A transaxle hangs from one end of this shaft, and a worm gear turns it slowly. Take the outer end of the near bearing's inner ring as zero, positive into the stand. The two bearings have 45 mm bores, ball centres at 30 and 224 mm, and the far ring ends at 254.4 mm. The worm wheel has a 45 mm bore, a 42 mm hub centred at 138 mm and a 14 x 9 x 36 mm key that sinks 5.5 mm into the shaft. A structural steel faceplate, 15 mm thick with a 45.4 mm bore, has its rear face at −20 mm and must be fixed for good. Proof load bends the shaft with 1.59 kN m at the near ball centre and twists it with 130 N m. The bearings and the wheel slide on from the far end. 200 a year.

The permanent faceplate joint decides the material: I weld it, so the shaft is S355, not a hardening alloy. At the near bearing 1.59 kN m on 45 mm gives 178 MPa, against a yield of about 335.

Outside that bearing the shaft swells to a 56 mm collar, which the faceplate butts against and which gives the rear fillet weld a larger circle. An R12 blend leads into it, so there is no sharp step near the most heavily bent section. The front end sits flush in the plate with a 5 mm bevel, to be filled with weld and ground flat.

The seats are turned to 44.98 mm in one holding, so that both bearings and the wheel run true. A 3 mm lead-in at the far end finds the bores during assembly. The keyway is closed at both ends, which traps the key under the wheel's hub. Overall length is 289.4 mm.

The part in OpenSCAD (millimetres):

```openscad
// Spindle. z = 0 at the near bearing's outer end, the faceplate toward -z.

$fn = 96;

COLUMN = 150;
UCF209_BORE = 45;
UCF209_END = 52.2;
SHAFT_PLAY = 0.02; // within h7
WHEEL_FACE = 20;
WHEEL_HUB_L = 42;
WHEEL_KEY_W = 14;
WHEEL_KEY_H = 9;
WHEEL_KEY_L = 36;
WHEEL_KEY_SHAFT = 5.5;
// the spindle swells into the collar without a notch
COLLAR_D = 56;
COLLAR_L = 20;
COLLAR_R = 12;
// at the spindle's far end, and at its end in the faceplate
LEAD_IN = 3;
WELD_BEVEL = 5;
PLATE_T = 15;
SPINDLE_MID = COLUMN / 2 + UCF209_END;
SPINDLE_D = UCF209_BORE - SHAFT_PLAY;
SPINDLE_L = 2 * SPINDLE_MID;
BLEND_A = acos(1 - (COLLAR_D - SPINDLE_D) / 2 / COLLAR_R);
BLEND_STEPS = 16;
WHEEL_KEY_AT = (WHEEL_HUB_L - WHEEL_FACE) / 2; // the hub's middle

// A closed keyway on the +x side of a shaft along z.
module shaft_keyway(w, h, l, depth, diameter, at) {
    translate([diameter / 2 - depth, 0, at])
        rotate([90, 0, 90])
            linear_extrude(height = h)
                hull()
                    for (side = [-1, 1])
                        translate([0, side * (l - w) / 2])
                            circle(d = w);
}

module spindle() {
    seat = SPINDLE_D / 2;
    collar = COLLAR_D / 2;
    start = -COLLAR_L - PLATE_T;
    blend = [
        for (i = [0 : BLEND_STEPS])
            let (a = BLEND_A * i / BLEND_STEPS)
                [seat + COLLAR_R * (1 - cos(a)), -COLLAR_R * sin(a)]
    ];

    difference() {
        rotate_extrude()
            polygon(concat(
                [
                    [0, start],
                    [0, SPINDLE_L],
                    [seat - LEAD_IN, SPINDLE_L],
                    [seat, SPINDLE_L - LEAD_IN]
                ],
                blend,
                [
                    [collar, -COLLAR_L],
                    [seat, -COLLAR_L],
                    [seat, start + WELD_BEVEL],
                    [seat - WELD_BEVEL, start]
                ]
            ));
        shaft_keyway(WHEEL_KEY_W, WHEEL_KEY_H, WHEEL_KEY_L, WHEEL_KEY_SHAFT,
                     UCF209_BORE, SPINDLE_MID + WHEEL_KEY_AT);
    }
}

spindle();
```
